On the back of a folding cart a slider runs on an upright rod and ties two braces together. This is its plate. Datum: the upper hinge pin's axis with the cart open, and the plate's front face.

- Brace pins at 22 mm left and right, 15 mm below: 6 mm shoulders seat on the front face, 4.5 mm tails pass through.
- A guide block, 26 x 24 mm, is centred 45 mm below, on two M4 screws 17 mm apart.
- The rod's end is a flat, 13.7 mm wide, 5.7 to 8.5 mm in front of the datum face. The shelf is 10.3 mm in front.
- A 7 mm peg on the rod, 14 mm below the pin, comes down from above as the cart opens and must stop on this part.
- Loads: 257 N sideways from the flat at pin height; 147 N down from the peg, 220 N at proof; 330 N along each brace.
- Wet; 30,000 a year.

Everything here lies in one plane except the rod's flat, so the part is a flat stamping with two folded jaws, in 2.5 mm S235. Bare, it would rust in the wet, so it is painted after folding, edges and holes too, before anything is fixed to it. The paint is 0.08 mm thick at most: that leaves the 4.7 mm holes at 4.54 mm, and the 4.5 mm tails still enter. The model gives the sizes before painting.

The jaws fold forward at pin height and flank the flat, 14.8 mm apart, which leaves about 0.5 mm at each side. They reach 9.5 mm forward: past the flat's far face, but 0.8 mm short of the shelf. The sideways push meets each jaw edge-on, where it is 22.6 mm wide, and not across its 2.5 mm thickness.

Between the jaws a notch is open at the top, so the peg can enter from above. Its floor is 17.5 mm below the pin, where the peg's underside comes to rest. The floor's corners have 5 mm radii.

The upper part is 60 mm wide to hold the brace pins, with at least 8 mm of plate around each axis. Below, it narrows to 30 mm, enough to back the guide block. Holes are 4.7 mm for the pins' tails and 4.3 mm for the screws.

The model, in CadQuery:

```python
"""Slider plate. Origin on the upper hinge pin's axis, in the plate's back face; y is up and z forward, so the brief's datum face is at z = PLATE_T."""

import math

import cadquery as cq

PLATE_T = 2.5
TAIL_HOLE = 4.7  # before painting, which leaves at least 4.54 for the 4.5 mm tails
LINK_D = 7
BRACE_X = 22
BRACE_DROP = 15
EAR_R, SLIDER_W, SLIDER_FOOT, SLIDER_R, NOTCH_R = 8, 30, 60, 3, 5
JAW_GAP, JAW_R, JAW_L, JAW_CORNER = 14.8, PLATE_T, 7, PLATE_T / 2  # the folded jaws flank the rod's flat at the pin and take the sideways push
KEEPER_DROP = 14
GUIDE_L = 24
GUIDE_DROP = 45
SCREW_X = 8.5
SCREW_HOLE = 4.3
SCREWS = [(s * SCREW_X, -GUIDE_DROP) for s in (1, -1)]
JAW_BEND = -JAW_R - PLATE_T / 2


def slider_blank(top):
    """The flat of the plate; origin at the upper hinge pin. The peg comes to rest on the floor of the notch."""
    wide, floor, notch = BRACE_X + EAR_R, -KEEPER_DROP - LINK_D / 2, JAW_GAP / 2
    ear, neck = -BRACE_DROP - EAR_R, GUIDE_L - SLIDER_FOOT
    half = [(notch, floor), (notch, top), (wide, top), (wide, ear),
            (SLIDER_W / 2, neck), (SLIDER_W / 2, -SLIDER_FOOT)]
    blank = (
        cq.Workplane("XY")
        .polyline(half + [(-x, y) for x, y in reversed(half)])
        .close()
        .extrude(PLATE_T)
    )
    for drop, radius in [(floor, NOTCH_R), (ear, EAR_R), (neck, SLIDER_R), (-SLIDER_FOOT, SLIDER_R)]:
        blank = blank.edges("|Z").filter(lambda e: abs(e.Center().y - drop) < 1e-3).fillet(radius)
    return (
        blank
        .faces(">Z").workplane(origin=(0, 0, 0))
        .pushPoints([(-BRACE_X, -BRACE_DROP), (BRACE_X, -BRACE_DROP)])
        .hole(TAIL_HOLE)
        .faces(">Z").workplane(origin=(0, 0, 0))
        .pushPoints(SCREWS)
        .hole(SCREW_HOLE)
    )


def jaw(x):
    """One folded jaw, from x towards +x."""
    outer = JAW_R + PLATE_T
    s = math.sqrt(0.5)
    return (
        cq.Workplane("YZ", origin=(x, 0, 0))
        .moveTo(JAW_BEND, 0)
        .threePointArc((JAW_BEND + outer * s, outer - outer * s), (JAW_BEND + outer, outer))
        .lineTo(JAW_BEND + outer, outer + JAW_L)
        .lineTo(JAW_BEND + JAW_R, outer + JAW_L)
        .lineTo(JAW_BEND + JAW_R, outer)
        .threePointArc((JAW_BEND + JAW_R * s, outer - JAW_R * s), (JAW_BEND, PLATE_T))
        .close()
        .extrude(BRACE_X + EAR_R - JAW_GAP / 2)
    )


plate = (
    slider_blank(JAW_BEND)
    .union(jaw(JAW_GAP / 2), clean=False)
    .union(jaw(-BRACE_X - EAR_R), clean=False)
)
plate = plate.edges("|Y").edges(">Z").fillet(JAW_CORNER)

result = plate
```
